To change an office chair's height, the sitter turns a 10 mm steel rod, and something on the rod has to press the gas column's button. That is your part. Datum: the rod's axis.

The button is 9 mm across with a 1 mm chamfer, centred 20 mm behind the axis, its top 7 mm below it. It opens at 3 mm and is home at 3.5 mm, and needs about 80 N; a rough hand can put 250 N on it. The column may settle 1.2 mm higher or lower, and the button must never be held down at rest.

A steel floor lies 16 mm below the axis. A ring 36 mm across, around the button, stands 2 mm above that floor. The paddle on the rod hangs forward by its own weight, and your part must stop it there. Torque comes through a 3 × 16 mm spring pin, fitted from above. 20,000 a year.

Two arms on a hub answer this: a nose over the button and a heel that rests on the floor. The piece is moulded in PA6-GF30 along the rod's axis, 16 mm wide, with a slide for the pin's hole.

The nose's underside is flat, 5 mm below the axis. That leaves 2 mm over the button, or 0.8 mm when the column sits 1.2 mm high. It reaches 26 mm back, past the button's far edge, and thickens from 3.5 mm at the tip toward the hub. Where it leaves the hub it is about 5.3 mm thick, so 250 N × 14.7 mm gives 49 MPa.

The heel reaches the floor about 10 to 14 mm ahead of the axis, clear of the raised ring, and there it stops the paddle's fall.

The hub is about 17 mm across, just longer than the pin, with a slightly tapered bore for draft and a 3.2 mm cross hole.

The part in CadQuery (millimetres):

```python
"""Lever finger. Its nose lies over the gas lift's button; its heel rests on the housing's floor.

The rod's axis is z; x points to the rear of the chair and y points up.
"""

import cadquery as cq

LIFT_HEAD = 40
LIFT_BUTTON_H = 5
SHEET = 3
LEVER = (-20, 19)
CONE_LOW = -38
CONE_SUNK = 5
CYLINDER_TOP = CONE_LOW + CONE_SUNK + LIFT_HEAD
ROD_D = 10
FINGER_W = 16
LEVER_HUB = 17
CROSS_HOLE = 3.2
FINGER_GAP = 2  # over the gas button; the cone seats up to 1.2 higher or lower
FINGER_NOSE = CYLINDER_TOP + LIFT_BUTTON_H + FINGER_GAP - LEVER[1]

heel = SHEET - LEVER[1]

nose_outline = (
    cq.Sketch()
    .polygon([
        (0, FINGER_NOSE),
        (26, FINGER_NOSE),
        (26, FINGER_NOSE + 3.5),
        (0, FINGER_NOSE + 6.2),
        (0, FINGER_NOSE),
    ])
    .vertices(">X")
    .fillet(1)
    .reset()
)
heel_outline = (
    cq.Sketch()
    .polygon([(-1, -6), (-6, -3), (-16, heel), (-10, heel), (-1, -6)])
    .vertices("<Y")
    .fillet(1)
    .reset()
)

base = cq.Workplane("XY", origin=(0, 0, -FINGER_W / 2))
bottom = cq.Vector(0, 0, -FINGER_W / 2)
hub = cq.Solid.makeCone(LEVER_HUB / 2 + 0.3, LEVER_HUB / 2, FINGER_W, bottom)
bore = cq.Solid.makeCone(ROD_D / 2 + 0.25, ROD_D / 2 + 0.08, FINGER_W, bottom)
cross_hole = cq.Workplane("XZ").circle(CROSS_HOLE / 2).extrude(LEVER_HUB, both=True)

finger = (
    base.placeSketch(nose_outline)
    .extrude(FINGER_W, taper=0.6)
    .union(base.placeSketch(heel_outline).extrude(FINGER_W, taper=0.6, combine=False))
    .union(cq.Workplane(obj=hub))
    .cut(cq.Workplane(obj=bore))
    .cut(cross_hole)
)

result = finger
```
